Tap-off units plug onto aluminium busbars, and bare aluminium makes a poor plug contact because it oxidises. Give the bar a proper contact surface at each plug-in point.

The bar is 4 mm thick and 8 mm deep, with 0.5 mm corner radii. The unit's sprung jaws come from the front, straddle the bar's front edge and grip both flanks. They need 5.2 mm of thickness. The opening that they pass through is 14 mm high along the bar, and the bar creeps up to 1.4 mm along itself as it warms. Current is at most 100 A, and units are plugged only off load. The bar mustn't lose section here. Quantity: 144,000 a year.

Jaws set for 5.2 mm on a 4 mm bar leave 0.6 mm for each flank, and that fixes the sheet. One saddle of copper, folded round the bar's front edge, covers both flanks and gives the jaws a rounded nose to ride up. Two loose plates would each need placing and would leave an edge for the jaws to catch.

It is 20 mm long, 3 mm more than the opening at each end, so 1.4 mm of creep never carries the jaws off it. The legs run 7.5 mm down the 8 mm flanks. The inside bend radius is 0.5 mm, the same as the bar's corner, so the saddle sits tight.

A progressive die trims and bends it. Silver goes on the outside only, where the jaws slide; the inside is welded ultrasonically to the bar, which takes no metal from it.

CAD program (CadQuery, mm):

```python
"""Outlet contact."""

import cadquery as cq

BAR_T, BAR_W, BAR_R = 4, 8, 0.5
SADDLE_T, SADDLE_L = 0.6, 20  # outlet contact

# Room for the bar, rounded at its front edge
bar = (
    cq.Workplane("XY", origin=(0, -BAR_W / 2, 0))
    .box(BAR_T, BAR_W - BAR_R, SADDLE_L, centered=(True, False, True))
    .edges("|Z")
    .edges("<Y")
    .fillet(BAR_R)
)

# Silvered copper saddle on the bar's front edge
saddle = (
    cq.Workplane("XY", origin=(0, -BAR_W / 2 - SADDLE_T, 0))
    .box(BAR_T + 2 * SADDLE_T, BAR_W - BAR_R + SADDLE_T, SADDLE_L, centered=(True, False, True))
    .edges("|Z")
    .edges("<Y")
    .fillet(BAR_R + SADDLE_T)
    .cut(bar)
)

result = saddle
```
